- Turns one sponge roller of a pool cleaner from a toothed belt. 40,000 a year.
- Datum: the roller's axis and the outer face of the chassis arm; outward is positive.
- Fixed steel rod, 10 mm, through the whole part.
- Chassis arm, of ABS: bore of 19 mm at its face, narrowing 0.6° a side, 16 mm long, with a 1 mm chamfer at the mouth. That face is the end of a boss 26 mm across; the rest of the arm lies 5.6 mm further in.
- Roller: hexagonal socket, 15.7 mm across flats at its mouth at -16.6, 18 mm deep, narrowing 0.6° a side.
- Belt: T5, 22 mm wide, from 4 to 26. The ratio asks 42 teeth.
- Loose outer flange, fitted after the belt: seats at 26.6, with a spigot 57.7 mm across and 3.5 mm deep and three 2.9 mm screws on an 18.5 mm radius.
- Side cover at 32.9; floor 52 mm below the axis.
- Peak: 118 N belt pull, 3.9 N m. Runs in sandy pool water without grease.

Acetal slides on steel and ABS with only water between, and at 40,000 a year one moulding can be wheel, bearing and coupling together.

The bore is narrowest, 10.3 mm, where the mould's two pins meet near the disc, and bears on the rod there. The belt pulls 13 mm further out, so the wheel leans by up to 0.6°, until the outer half of its bore lies on the rod. The 18.6 mm journal in the arm's bore has 0.4 mm of play and would stop a lean only at 1.1°; it backs up the rod as the bore wears. Inboard of the arm it ends in a hexagon 17 mm long. If one roller takes all 3.9 N m, the hexagon sees about 7 MPa in shear.

The toothed ring is 23.2 mm wide for the 22 mm belt. It is hollow, with about 2.5 mm left under the grooves, because a solid wheel would sink and lose its pitch. Three ribs tie ring to hub, and three bosses take the flange's screws. The fixed inner flange is 79 mm across, which keeps it 12.5 mm off the floor.

CAD program (build123d, mm):

```python
"""Pulley. Inner flange, teeth, and a hub that runs in the chassis' arm (EAR_Y) and ends in the roller's hexagon.

z points outward from 4.6 mm inboard of the arm's outer face (THRUST_Y). The constants in _Y count from the cleaner's middle."""

import math
from build123d import *

FINE = 0.6  # draft in degrees, on ribs, bosses and bores
PILOT_SMALL = 2.3  # for a 2.9 thread-forming screw
ROOT_R = 0.7  # at the roots of ribs and bosses
ROD_D = 10
CAP_HUB = 18
HEX = 15.6  # drives the roller
JOURNAL = 18.6  # at its root
JOURNAL_R = 1  # at its root, and the chamfer of its bore
PLAY = 0.4  # of the bearings that run in water
PITCH = 5
BELT_LAND = 0.4  # inside the pitch line
BELT_TOOTH = 1.2
PULLEY_TEETH = 42
TOOTH_RIM = 4.4  # from the pitch line to the inside of a wheel's rim
PULLEY_Y = 176
PULLEY_D = 79
TEETH_Y = (184, 207.2)
FLANGE_SCREWS = 18.5  # radius
PULLEY_R = 1.5  # where rim, ring and hub stand on the disc
THRUST_Y = 180.6  # the chassis' faces that pulleys and pinions run against
COVER_Y = 213.5
EAR_Y = (164.5, 175)


def tan(degrees):
    return math.tan(math.radians(degrees))


def polar(r, degrees):
    return r * math.cos(math.radians(degrees)), r * math.sin(math.radians(degrees))


def up(z, x=0, y=0):
    return Plane((x, y, z))


def down(z, x=0, y=0):
    return Plane((x, y, z), x_dir=(1, 0, 0), z_dir=(0, 0, -1))


def peg(d, length, at, draft=FINE):
    """A round boss or core pin, d across at its root on the plane at."""
    return Solid.make_cone(d / 2, d / 2 - length * tan(draft), length, at) if draft else Solid.make_cylinder(d / 2, length, at)


def polygon(points):
    return Face(Wire.make_polygon([(*p, 0) for p in points]))


def oblong(length, width, r=0):
    face = Face.make_rect(length, width)
    return face.fillet_2d(r, face.vertices()) if r else face


def drafted(face, length, at, draft=FINE):
    """A face of the XY plane, stood on the plane at and drawn up with draft."""
    solid = Solid.extrude(face, (0, 0, length))
    return at * (solid.draft([f for f in solid.faces() if abs(f.normal_at().Z) < 0.1], Plane.XY, draft) if draft else solid)


def turned(points, at=Plane.XY):
    """The profile (r, z) turned about the normal of the plane at."""
    return at * Solid.revolve(Face(Wire.make_polygon([(r, 0, z) for r, z in points])), 360, Axis.Z)


def waisted(d, z0, waist, z1):
    """A bore from two core pins that meet at its waist."""
    return turned([(0, z0), *[(d / 2 + abs(z - waist) * tan(FINE), z) for z in (z0, waist, z1)], (0, z1)])


def inside_corners(builder):
    """The edges at which two faces of the builder's part meet in a hollow of more than 30 degrees."""
    sides = {}
    for face in builder.faces():
        for edge in face.edges():
            sides.setdefault(edge, []).append((face, edge))
    corners = []
    for edge, faces in sides.items():
        if len(faces) == 2:
            (a, run), (b, _), point = *faces, edge @ 0.5
            if a.normal_at(point).cross(b.normal_at(point)).dot(run % 0.5) < -0.5:
                corners.append(edge)
    return corners


def rounded(solid, r, end=-1):
    """A solid with the edge of its top (-1) or its bottom (0) rounded."""
    return solid.fillet(r, solid.faces().sort_by(Axis.Z)[end].edges())


def pitch_radius(teeth):
    return teeth * PITCH / (2 * math.pi)


def hexagon(across_flats):
    return polygon([polar(across_flats / math.sqrt(3), a) for a in range(0, 360, 60)])


def toothed(teeth):
    """A T5 pulley's outline, with a groove on +x."""
    tip = pitch_radius(teeth) - BELT_LAND - 0.05
    with BuildSketch() as outline:
        Circle(tip)
        with PolarLocations(tip, teeth):
            Polygon((0.3, 1.65), (-BELT_TOOTH - 0.3, 0.9), (-BELT_TOOTH - 0.3, -0.9), (0.3, -1.65), align=None, mode=Mode.SUBTRACT)
    return outline.face()


PULLEY_DISC = (THRUST_Y + 0.4 - PULLEY_Y, TEETH_Y[0] - PULLEY_Y)
PULLEY_TOP = TEETH_Y[1] - PULLEY_Y
FLANGE_FLOOR = PULLEY_TOP - 3.5
PULLEY_RING = pitch_radius(PULLEY_TEETH) - TOOTH_RIM

(low, high), r = PULLEY_DISC, PULLEY_D / 2
neck, end = EAR_Y[0] - PULLEY_Y, COVER_Y - 0.5 - PULLEY_Y
tip = neck - CAP_HUB + 1
ring = PULLEY_RING
with BuildPart() as pulley:
    with BuildSketch(Plane.XZ) as profile:
        Polygon((0, neck), (JOURNAL / 2 - (low - neck) * tan(FINE), neck), (JOURNAL / 2, low), (r - 2.8, low), (r - 2.7, 0), (r - 0.2, 0), (r, high), (8.4, high), (8, end), (0, end), align=None)
        fillet(profile.vertices().filter_by(lambda v: v.X > r - 1), 1)
        for corner, radius in (((JOURNAL / 2, low), JOURNAL_R), ((r - 2.8, low), PULLEY_R), ((8.4, high), PULLEY_R)):
            fillet(profile.vertices().sort_by_distance((*corner, 0))[0], radius)
    revolve(axis=Axis.Z)
    add(drafted(hexagon(HEX - 0.04), neck - tip, down(neck)))
    add(drafted(toothed(PULLEY_TEETH), PULLEY_TOP - high, up(high)) - rounded(peg(2 * ring, PULLEY_TOP - high, down(PULLEY_TOP)), PULLEY_R, 0))
    for a in range(0, 360, 120):
        add(drafted(oblong(ring - 6.5, 2), FLANGE_FLOOR - high - 3, Plane((*polar(ring / 2 + 3.5, a), high), x_dir=(*polar(1, a), 0), z_dir=(0, 0, 1))))
        add(peg(6.8, FLANGE_FLOOR - high, up(high, FLANGE_SCREWS)).rotate(Axis.Z, a))
        fillet([e for e in inside_corners(pulley) if (e @ 0.5).Z > low + 1 and math.hypot((e @ 0.5).X, (e @ 0.5).Y) < ring + 0.1], ROOT_R)
    for at in [polar(FLANGE_SCREWS, a) for a in range(0, 360, 120)]:
        add([peg(PILOT_SMALL + 0.1, 8.5, down(FLANGE_FLOOR, *at)), peg(3.4, FLANGE_FLOOR - low - 10.5, up(low, *at))], mode=Mode.SUBTRACT)
    add(waisted(ROD_D + PLAY - 0.1, tip, high - 1, end), mode=Mode.SUBTRACT)

result = pulley.part
```
